- Closes the right side of a low driverless tug, lets cooling air through and shows its side lights.
- Datum, seen from outside: x toward the nose from the wheel's axle, z from the floor.
- Room: 1,202 between nose and tail; the deck's edge is at z = 199 and the floor clearance 20.
- Wheel: 150 mm, axle at z = 75, moving 6 up and 10 down. It stands out through the panel.
- Frame threads: M5 at x = ±200 and ±552, z = 182, and at x = -200, z = 63; M3 at x = ±552, z = 63.
- Air: openings at x = ±320, z = 110. An 80 mm fan with a 76 mm bore works behind the rear one.
- Lights: diffusers 300 x 18 at x = ±332, z = 38, fixed by 3 mm tape strips centred 7 above and below.
- It carries only itself. 120 a year.

With no load but its own weight, the panel is a flat sheet of 2 mm DC01, 1,198 × 178 mm, laser-cut and powder coated. It has no bends.

The wheel arch is a slot and not a circle. Its 77 mm radius follows the axle over the whole 16 mm of travel and leaves 2 mm round the tyre.

Each vent has 24 slots of 50 × 6 mm, about 7,000 mm² open, against 4,540 mm² in the fan's bore. The panel therefore does not throttle the fan.

The light slots are 10 mm high, which keeps their edges 0.5 mm off the tape. They come in pairs of 145 mm with a 5 mm bridge, so the strip below them stays tied to the panel.

The M5 holes are 6 mm, to take up the welded frame's error. The two M3 holes are countersunk 1.7 mm deep, which 2 mm sheet just allows.

CAD program (CadQuery, mm):

```python
"""Right side panel. Drawn from outside, its inner face on z = 0; x is the brief's, and y is the brief's z, the height from the floor."""

import cadquery as cq

CLEAR = {3: 3.4, 4: 4.5, 5: 5.5, 6: 6.6, 8: 9, 10: 11}
SUNK_HEAD = 2.24  # head of an ISO 10642 screw, in thread diameters
HALF_DECK = 600
SKIN = 2
SIDE_Z = (20, 198)
SIDE_CORNER = 6
SEAM = 1
VENT_AT = (320, 110)
VENT_GRID = (3, 8)
VENT_PITCH = (55, 10)
VENT_SLOT = (50, 6)
VENT_CORNER = 16
LIGHT_AT = (332, 38)
LIGHT_SLOT = (145, 10)
LIGHT_WEB = 5
LIGHT_NOTCH = (292, 3)
SIDE_SCREW_Y = (200, 552)
SIDE_SCREW_Z = (63, 182)
WHEEL_D = 150
RISE, DROOP = 6, 10  # at the wheel; the close arch limits the rise
ARCH_GAP = 2
AXLE_Z = WHEEL_D / 2
SIDES = (1, -1)

SIDE_BUTTON_SCREWS = [*[(s * y, SIDE_SCREW_Z[1]) for y in SIDE_SCREW_Y for s in SIDES], (-SIDE_SCREW_Y[0], SIDE_SCREW_Z[0])]
SIDE_SUNK_SCREWS = [(s * SIDE_SCREW_Y[1], SIDE_SCREW_Z[0]) for s in SIDES]
LIGHT_SLOTS = [(s * LIGHT_AT[0] + t * (LIGHT_SLOT[0] + LIGHT_WEB) / 2, LIGHT_AT[1]) for s in SIDES for t in SIDES]

low, top = SIDE_Z
end = HALF_DECK - SEAM
vent_size = [(count - 1) * pitch + slot for count, pitch, slot in zip(VENT_GRID, VENT_PITCH, VENT_SLOT)]
vent_outline = cq.Workplane().rect(*vent_size).extrude(SKIN).edges("|Z").fillet(VENT_CORNER)
vent = cq.Workplane().rarray(*VENT_PITCH, *VENT_GRID).rect(*VENT_SLOT).extrude(SKIN).intersect(vent_outline)

panel = (
    cq.Workplane()
    .center(0, (low + top) / 2)
    .rect(2 * end, top - low)
    .extrude(SKIN)
    .edges("|Z and <Y")
    .chamfer(SIDE_CORNER)
    .faces(">Z")
    .workplane(origin=(0, 0, SKIN))
    .tag("outside")
    # wheel arch, for the whole travel
    .pushPoints([(0, AXLE_Z + (RISE - DROOP) / 2)])
    .slot2D(RISE + DROOP + WHEEL_D + 2 * ARCH_GAP, WHEEL_D + 2 * ARCH_GAP, 90)
    .cutThruAll()
    .workplaneFromTagged("outside")
    .pushPoints([(s * LIGHT_AT[0], low) for s in SIDES])
    .rect(LIGHT_NOTCH[0], 2 * LIGHT_NOTCH[1])
    .cutThruAll()
    .workplaneFromTagged("outside")
    .pushPoints(LIGHT_SLOTS)
    .rect(*LIGHT_SLOT)
    .cutThruAll()
    .workplaneFromTagged("outside")
    .pushPoints(SIDE_BUTTON_SCREWS)
    .hole(CLEAR[5] + 0.5)
    .workplaneFromTagged("outside")
    .pushPoints(SIDE_SUNK_SCREWS)
    .cskHole(CLEAR[3], SUNK_HEAD * 3, 90)
)
for s in SIDES:
    panel = panel.cut(vent.translate((s * VENT_AT[0], VENT_AT[1], 0)))

result = panel
```
